A curved arm on a golf trolley is an open trough, and this panel closes its outer side. It is seen all the time and gets sun, rain and knocks, but no working load.

Measure along the arm from its hinge axis. The recess runs from 49 mm, where it is 53.3 mm wide with 24 mm corners, to 284 mm, where it is 29.2 mm wide with 9.3 mm corners. The arm is 17 mm thick. Its middle lies 135 mm from the trolley's centre at 45 mm along, 120 at 100, 96 at 150, 75 at 200 and 69.5 from 245 on.

Four 2.9 × 9.5 mm screws come from the inner side, at 80 mm along (14 mm either side of the middle) and 165 mm (11 mm). Above the arm's inner face, their heads seat at 5 mm, the arm's bosses end at 7.8 mm and its ribs at 14.3 mm. The four ribs cross the arm at 100, 140, 185 and 220 mm along; their tops are flat and 2.1 mm thick, and their height is measured at the middle of that thickness. Annual need: 2,000.

Sun decides the material: ASA keeps its colour outdoors, so the panel is moulded in grey and needs no paint.

It follows the arm's curve and is 2.5 mm thick, measured across the trolley. The underside lies 15.1 mm above the arm's inner face, 0.8 mm clear of the ribs at their middle. The panel slopes by up to 1 in 2 over their flat tops, so at a rib's edge 0.8 − 1.05 × 0.5 = 0.3 mm is left, which still clears. The outside stands 0.6 mm proud of the arm. A gap of 0.25 mm all round lets it drop into the recess.

Four slim bosses reach down to the arm's own bosses at 7.8 mm. Each screw then reaches 6.7 mm into the plastic; about 4 mm of that is full thread and the rest its point, which is enough for a panel without a working load. On their axes the pilot holes stop 2.5 mm under the visible face; their floors are flat and the face slopes, so the thinnest spot, at 165 mm along, is about 1.8 mm. The screws end 0.6 mm short of the floors, so none breaks through and the outside stays plain. Bosses and edges are drafted along one direction, straight across the trolley, so the mould opens without slides in spite of the curve.

CAD program (FreeCAD, mm):

```python
"""Right caster arm panel."""

import math
import FreeCAD as App
import Part
from FreeCAD import Vector

DRAFT, FINE_DRAFT = 1.0, 0.6
ST29_PILOT = 2.3
BOW = ((-80, 136), (-30, 136), (0, 136), (45, 135), (100, 120), (150, 96), (200, 75), (245, 69.5), (290, 69.5), (340, 69.5))
THICK, HALVES, END, TIP, BORDER = 17, (34, 20), 289, 15, 5.4
PANEL = (49, 284)
SCREWS = ((80, 14), (80, -14), (165, 11), (165, -11))
PANEL_T, PANEL_PROUD, PANEL_GAP = 2.5, 0.6, 0.25
PANEL_SEAT = 5
PANEL_FOOT = 7.8


def lean(height, draft=DRAFT):
    """How far a drafted wall moves over its height."""
    return abs(height) * math.tan(math.radians(draft))


def outline(corners, grow=0.0, z=0.0):
    """The bends (centre, start, middle, end) at corners (x, y, radius), grown outward, at height z."""
    points = [Vector(x, y, z) for x, y, _ in corners]
    bends = []
    for k, p in enumerate(points):
        a = (p - points[k - 1]).normalize()
        b = (points[(k + 1) % len(points)] - p).normalize()
        out_a, out_b = Vector(a.y, -a.x, 0), Vector(b.y, -b.x, 0)
        out_mid = (out_a + out_b).normalize()
        r = corners[k][2]
        centre = p - (out_a + out_b) * (r / (1 + out_a.dot(out_b)))
        r += grow
        bends.append((centre, centre + out_a * r, centre + out_mid * r, centre + out_b * r))
    return bends


def prism(corners, z0, z1, draft=DRAFT, grow=0.0):
    """An outline at z0, drawn to z1 and narrowing by the draft."""
    rims = [outline(corners, grow, z0), outline(corners, grow - lean(z1 - z0, draft), z1)]
    faces = []
    for rim in rims:
        edges = []
        for bend, after in zip(rim, rim[1:] + rim[:1]):
            edges.append(Part.Arc(bend[1], bend[2], bend[3]).toShape())
            edges.append(Part.LineSegment(bend[3], after[1]).toShape())
        faces.append(Part.Face(Part.Wire(edges)))
    first, last = rims
    for k in range(len(corners)):
        a, b = first[k], last[k]
        next_a, next_b = first[(k + 1) % len(corners)], last[(k + 1) % len(corners)]
        angle = math.degrees((a[1] - a[0]).getAngle(a[3] - a[0]))
        faces.append(Part.LineSegment(a[1], b[1]).toShape().revolve(a[0], Vector(0, 0, 1), angle))
        faces.append(Part.Face(Part.makePolygon([a[3], next_a[1], next_b[1], b[3], a[3]])))
    return Part.Solid(Part.Shell(faces))


def post(at, d, z0, z1, draft=DRAFT):
    """A round boss or core pin of diameter d at z0, narrowing toward z1."""
    high = abs(z1 - z0)
    return Part.makeCone(d / 2, d / 2 - lean(high, draft), high,
                         Vector(at[0], at[1], z0), Vector(0, 0, math.copysign(1, z1 - z0)))


def pilot(at, mouth, floor):
    """A moulded hole for a thread-forming screw."""
    return post(at, ST29_PILOT + 0.15, mouth, floor, FINE_DRAFT)


def bow_line(lift=0.0):
    curve = Part.BSplineCurve()
    curve.interpolate(Points=[Vector(s, -100, x + lift) for s, x in BOW], Parameters=[float(s) for s, _ in BOW])
    return curve


def bow(s, above):
    """Height of a level so far above the arm's inner face."""
    return bow_line().value(s).z + above - THICK / 2


def layer(low, high):
    """All that lies between two levels above the arm's inner face."""
    a, b = bow_line(low - THICK / 2), bow_line(high - THICK / 2)
    wire = Part.Wire([a.toShape(), Part.LineSegment(a.EndPoint, b.EndPoint).toShape(),
                      b.toShape(), Part.LineSegment(b.StartPoint, a.StartPoint).toShape()])
    return Part.Face(wire).extrude(Vector(0, 200, 0))


def half_width(s):
    return HALVES[0] + (HALVES[1] - HALVES[0]) * s / END


def panel_outline():
    s0, s1 = PANEL
    h0, h1 = half_width(s0) - BORDER, half_width(s1) - BORDER
    r0, r1 = 0.9 * h0, min(0.96 * h1, TIP - BORDER)
    return [(s0, -h0, r0), (s1, -h1, r1), (s1, h1, r1), (s0, h0, r0)]


def arm_span():
    return min(x for _, x in BOW) - THICK, max(x for _, x in BOW) + THICK


def arm_pocket(grow=0.0):
    low, high = arm_span()
    return prism(panel_outline(), high, low, FINE_DRAFT, grow + lean(high - low, FINE_DRAFT) / 2)


def arm_panel():
    top = THICK + PANEL_PROUD
    panel = arm_pocket(-PANEL_GAP).common(layer(top - PANEL_T, top))
    below = layer(0, top - 1)
    posts = [post(at, 5.8, bow(at[0], top + 3), bow(at[0], PANEL_FOOT)).common(below) for at in SCREWS]
    pilots = [pilot(at, bow(at[0], PANEL_FOOT - 0.5), bow(at[0], PANEL_SEAT + 10.1)) for at in SCREWS]
    return panel.fuse(posts).removeSplitter().cut(pilots)


result = arm_panel()
Part.show(result)
```
